An ultrasonic converter vibrates at 20 kHz and carries 2 kV. It needs a housing that it never touches with metal. Datum: front face of the converter's flange, z toward the rear.

- Flange: 75 mm in diameter, 8 mm thick, its rim rebated by 1.5 mm on both faces outside a diameter of 70.
- An O-ring of 70 x 3 lies in each rebate; the gland depth is 2.5 mm.
- Behind the flange: piezo rings of 50 mm from z = 10 to 36, with contact tabs out to 60 mm; the bolt's head ends at z = 64.5.
- A separate flat ring closes the front, with four M3 screws on an 85 mm circle.
- At the rear, on the axis: a coaxial socket, M16, that reaches 6 mm inward. Its shell, 22 mm across, is earthed through the cable's screen. Beside it a hose elbow with an M5 stud.
- About 40 W of heat, carried off by 100 l/min of air.
- A column stands at z = 96, with a window for the plug. Room across: 100 mm.
- No finger may reach the rings. 20 a year.

The housing is a round cup, so it is turned and bored from 6061 bar, which is light to hang on a moving head and can be anodised.

The front is bored to 77 mm, 10 mm deep. That leaves 1 mm round the flange, and its shoulder presses the rear O-ring to 2.5 mm, 17% of squeeze. The converter then floats on rubber.

Behind it the bore is 70 mm, 5 mm clear of the live tabs, with a 4 mm wall. The cup is 85 mm long and ends 12 mm before the column. A collar of 92 mm, 15 mm long, gives the M3 threads enough metal.

Air enters through an M5 hole in the 6 mm floor, passes the rings and leaves by five 6.6 mm holes beside them, too small for a finger. 100 l/min takes up 40 W with a rise of about 20 K. The socket has a 16 mm hole on the axis. The cup surrounds 2 kV and stands on rubber, so it must be earthed, and only the socket's shell does that. Anodising would insulate the two, so this hole and the face round it, 22 mm across, are masked for it and stay bare, and the path from cup to earth is measured before the converter is switched on.

The part in FreeCAD (millimetres):

```python
"""Converter can. z = 0 is its front face, 1 mm before the flange's, and z points to the rear.
Only mass_flange and can_z count from the converter's front end, 54 mm before the flange's front face."""

import math
import FreeCAD as App
import Part
from FreeCAD import Vector

UP = Vector(0, 0, 1)


def polar(radius, angle):
    return radius * math.cos(math.radians(angle)), radius * math.sin(math.radians(angle))


def circle(count, d, z, start=0):
    return [Vector(x, y, z) for x, y in (polar(d / 2, start + 360 * k / count) for k in range(count))]


pitch = {3: 0.5, 4: 0.7, 5: 0.8, 6: 1, 8: 1.25, 10: 1.5, 12: 1.75, 16: 2, 20: 2.5}
lead_in = 0.5
mass_flange = (75, 54, 62)
can_o_ring, can_rebate, can_gland = (70, 3), 1.5, 2.5  # the can floats on an O-ring at each side of the flange, squeezed 17%, and touches no metal that swings
can_d = 78
can_l = 85
can_floor = 6
can_collar = (92, 15)
can_seat_d = 77
can_z = (mass_flange[1] + can_rebate - can_gland, mass_flange[2] - can_rebate + can_gland)
can_screws = circle(4, 85, 0, 45)
can_vents = circle(5, can_d, 20, 18)
can_inlet = Vector(-25, 0, can_l)


def revolved(profile):
    """A profile of (radius, height) turned about the z axis."""
    points = [Vector(r, 0, z) for r, z in profile]
    face = Part.Face(Part.makePolygon(points + points[:1]))
    return face.revolve(Vector(0, 0, 0), UP, 360)


def drill(point, way, d, deep):
    """A hole that enters at the point, against way; the tool stands 1 mm proud of the surface."""
    way = Vector(way).normalize()
    return Part.makeCylinder(d / 2, deep + 1, point + way, -way)


def tap(point, m, deep):
    """A blind thread, upwards from the point, over a core hole that is three pitches deeper."""
    core, end = (m - pitch[m]) / 2, deep + 3 * pitch[m]
    hole = revolved([(0, 0), (m / 2, 0), (m / 2, deep), (core, deep), (core, end), (0, end + core * math.tan(math.radians(20)))])
    return hole.translated(point)


(collar, long), seat, inside = can_collar, can_z[1] - can_z[0], can_o_ring[0] / 2
part = revolved([(can_seat_d / 2 + lead_in, 0), (collar / 2, 0), (collar / 2, long), (can_d / 2, long), (can_d / 2, can_l - 2), (can_d / 2 - 2, can_l), (8, can_l), (8, can_l - can_floor), (inside, can_l - can_floor),
                 (inside, seat), (can_seat_d / 2, seat), (can_seat_d / 2, lead_in)])  # the hole on the axis and the rear face round it, 22 across, are masked from anodising: the socket's shell earths the can there
part = part.cut(drill(can_inlet, UP, 5, can_floor + 1))  # cooling air comes in behind, and leaves past the rings
for p in can_vents:
    part = part.cut(drill(p, Vector(p.x, p.y, 0), 6.6, 7))
for p in can_screws:
    part = part.cut(tap(p, 3, 11.5))

result = part
Part.show(result)
```
